When the robot backs into its charging dock, a sprung pin presses on this part and feeds 4 A at 29.4 V. Each robot has two, so 1,000 a year.

It sits in an insulating cup on the outside of a plastic wall. Datum: the cup's floor, level with the wall's outer face. The cup's recess is 20.4 mm across and its rim stands 4 mm above the floor; the contact's face should lie about 1 mm under the rim. The floor has a 6.6 mm hole.

Inside, the wall is anywhere from 2.2 to 4 mm thick, followed by a 2 mm insulating washer. The washer is flat and 30 mm across; the wall's inner face is hollow, with a radius of about 266 mm, and holds the washer's middle 0.4 mm off. The charging lead ends in a ring terminal with a 6.4 mm hole, 0.75 mm thick. It must not be clamped against plastic, which creeps. There is 25 mm of room behind the wall's outer face.

Expect several dockings a day, damp cleaning cloths and fingers.

Head and stud are one piece, so the current crosses no joint before the terminal. Free-cutting brass C360 conducts well and turns quickly; nickel plating keeps the face from tarnishing under damp cloths.

The head is 20 mm across, which nearly fills the recess and gives the pin the largest target. At 3 mm thick its face lies 1 mm under the rim. A 0.5 mm chamfer takes off the sharp edge.

The stud is M6, to suit the terminal. Its length comes from the thickest wall: 4 mm of wall, 0.4 of gap behind it, 2 of washer, a 3.2 mm thin nut, 0.75 of terminal and a lock nut of at most 8 mm make 18.35 mm. A stud of 18 mm is 0.35 mm too short for that, and its last 0.7 mm is a chamfer, so the lock nut would not grip fully. At 21 mm the stud stands 2.65 mm out of the lock nut on the thickest wall. The thin nut clamps the contact to the wall, and the terminal is then gripped between two metal nuts, clear of the plastic.

The head is round and sunk in its cup, so it gives no hold while the lock nut goes on: with a plain end, the stud is dragged round and the thin nut slackens. A screwdriver slot therefore runs across the stud's end, 1.2 mm wide and 2 mm deep. A screwdriver put through a ring spanner keeps the stud still. Both nuts go on before the wall is fitted to the robot, while there is still room behind it for these tools. The slot lies 0.65 mm clear of the lock nut even on the thickest wall, and the stud ends 4 mm short of the 25 mm of room.

The model, in CadQuery:

```python
"""Dock contact."""

import cadquery as cq

CONTACT_D, CONTACT_STUD_L = 20, 21
CONTACT_SLOT_W, CONTACT_SLOT_DEPTH = 1.2, 2  # a screwdriver holds the stud while its lock nut goes on

r = CONTACT_D / 2

contact = (
    cq.Workplane("XY")
    .circle(r)
    .extrude(3)
    .faces(">Z")
    .chamfer(0.5)
    .union(
        cq.Workplane("XY", origin=(0, 0, -CONTACT_STUD_L))
        .circle(3)
        .extrude(CONTACT_STUD_L)
        .faces("<Z")
        .chamfer(0.7)
    )
)

# half of the box lies beyond the stud's end
slot = cq.Workplane("XY", origin=(0, 0, -CONTACT_STUD_L)).box(CONTACT_D, CONTACT_SLOT_W, 2 * CONTACT_SLOT_DEPTH)

result = contact.cut(slot)
```
